This is the rear half of a fogging robot's body cover. Heights from the floor; angles from straight ahead, toward the robot's left.

- Surface, shared with the front half: radius 197, flaring below 370 mm on a tangent arc to 209.5 at 287. The halves meet at the sides.
- Below, a band ends at 306 mm. Above, a rim starts on a plane 898 mm high at the axis, rising backward at 11°.
- Brackets with radial M4 nuts: 135° and 225°, heights 492 and 860, at radius 193.8.
- Hatch: 197 wide, 342 high, corners 12, centred behind at 660. Its hinge leaves take M3 screws at 146.5°, heights 543, 567, 753, 777.
- A tray 193 wide passes straight back through the hatchway, its underside at 491.
- On the centre line: an 80 mm fan at 428 needing 30 cm² of inlet, and a speaker at 356.

Hand loads only; 200 a year.

Because the lower part flares, hot bending is out; I vacuum-form the half from 6 mm ABS sheet and rout it. The mould, with its two ends, has about 5000 cm² over a footprint of 2450, so the sheet stretches to twice its area and leaves about 3 mm of wall on average. Its edges stop 0.6 mm from the band and the rim, and 0.3 mm short of the side line, so the two halves leave 0.6 mm together.

The hatchway is 200 x 345 mm, 1.5 mm larger than the hatch on each side. The tray clears it by 3.5 mm at each side and at the sill. Cutting it straight along the tray's path keeps that width through the wall.

Two columns of twelve slots, each 40 x 6.4 mm, serve fan and speaker together. Seven rows lie wholly within the fan's height: 14 x 247 mm² = 35 cm², more than the 30 asked. The webs between rows are 4.6 mm.

Four 4.5 mm holes hold the shell to its brackets, and four 3.4 mm holes take the hinges. They are drilled after forming, since forming would stretch and shift them.

The part in CadQuery (millimetres):

```python
"""Body rear shell."""

import math
import cadquery as cq

WALL = 3  # vacuum-formed ABS, as finished
SHEET = 3.04
CLEAR = {3: 3.4, 4: 4.5, 5: 5.5, 6: 6.6}  # ISO 273 medium
SEAM = 0.6
BASE_R = 225
RING_Z1 = 287
BODY_R, FLARE_R, FLARE_Z = 197, 209.5, 370  # the barrel flares below FLARE_Z, to FLARE_R at RING_Z1
SHOULDER_Z = 306
RIM_Z, RIM_TILT = 898, 11
ROOF_Z = 970
HATCH_HALF, HATCH_H, HATCH_Z, HATCH_ROUND, HATCH_GAP = 30, 342, 660, 12, 1.5  # degrees each side; the tray passes through
HINGE_DZ = 105
HINGE_HOLES = (11.3, 12)
KNUCKLE = 4.6
VENT_SLOT, VENT_Z, VENT_STEP, VENT_COUNT = (40, 6.4), 403, (45, 11), (2, 12)
BLOCK_SCREW = 12
BRACKET_HOLE = BLOCK_SCREW - 0.2
DECK_TOP = 252
FLOOR_TOP = DECK_TOP + SHEET
UPRIGHT_L = 590
MIDDLE_TOP = 480
TOP_Z = FLOOR_TOP + UPRIGHT_L
BAY_Z = TOP_Z + SHEET
REAR_BRACKETS = (135, 225)


def sin(degrees):
    return math.sin(math.radians(degrees))


def facing(r, angle, z):
    """A frame on a round cover: z points outward, y up."""
    return cq.Location((0, 0, 0), (0, 0, 1), angle) * cq.Location((0, -r, z), (1, 0, 0), 90)


RIM_PLANE = cq.Plane((0, 0, RIM_Z), (1, 0, 0), (0, -sin(RIM_TILT), sin(90 - RIM_TILT)))
HINGE_ANGLE = 180 - HATCH_HALF - math.degrees(HATCH_GAP / 2 / BODY_R)
LEAF_TURN = math.degrees(math.atan(HINGE_HOLES[0] / (BODY_R + KNUCKLE / 2)))  # each leaf touches the barrel under its screws
HINGE_SCREW_Z = [HATCH_Z + a * HINGE_DZ + b * HINGE_HOLES[1] for a in (-1, 1) for b in (-1, 1)]
REAR_SCREWS = [facing(BODY_R, a, z + BRACKET_HOLE) for z in (MIDDLE_TOP, BAY_Z) for a in REAR_BRACKETS]


def barrel(wall=0):
    """The one surface on which both halves and the band below them lie, set inward by wall."""
    rise, out = FLARE_Z - RING_Z1, FLARE_R - BODY_R
    sweep = (rise ** 2 + out ** 2) / (2 * out)
    foot = RING_Z1 - 10
    foot_r = BODY_R + sweep - math.sqrt((sweep + wall) ** 2 - (FLARE_Z - foot) ** 2)
    return (
        cq.Workplane("XZ")
        .moveTo(0, foot)
        .lineTo(0, ROOF_Z)
        .lineTo(BODY_R - wall, ROOF_Z)
        .lineTo(BODY_R - wall, FLARE_Z)
        .tangentArcPoint((foot_r, foot), relative=False)
        .close()
        .revolve(360, (0, 0, 0), (0, 1, 0))
    )


def rear_openings():
    """Hatch and vents, seen along y."""
    hatch = (
        cq.Workplane("XZ", origin=(0, 0, HATCH_Z))
        .rect(2 * BODY_R * sin(HATCH_HALF) + 2 * HATCH_GAP, HATCH_H + 2 * HATCH_GAP)
        .extrude(-BASE_R)
        .edges("|Y")
        .fillet(HATCH_ROUND)
    )
    vents = (
        cq.Workplane("XZ", origin=(0, 0, VENT_Z))
        .rarray(*VENT_STEP, *VENT_COUNT)
        .slot2D(*VENT_SLOT)
        .extrude(-BASE_R)
    )
    return hatch.union(vents)


rear_half = cq.Workplane("XY", origin=(0, SEAM / 2, SHOULDER_Z + SEAM)).box(
    2 * BASE_R, BASE_R, ROOF_Z, centered=(True, False, False)
)
above_rim = cq.Workplane(RIM_PLANE).workplane(offset=-SEAM).rect(3 * BASE_R, 3 * BASE_R).extrude(BASE_R)
hinge_screws = [facing(BODY_R, HINGE_ANGLE - LEAF_TURN, z) for z in HINGE_SCREW_Z]

shell = (
    barrel()
    .cut(barrel(WALL))
    .intersect(rear_half)
    .cut(above_rim)
    .cut(rear_openings())
    .cut(cq.Workplane("XY").pushPoints(hinge_screws).cylinder(4 * WALL, CLEAR[3] / 2))
    .cut(cq.Workplane("XY").pushPoints(REAR_SCREWS).cylinder(4 * WALL, CLEAR[4] / 2))
)

result = shell
```
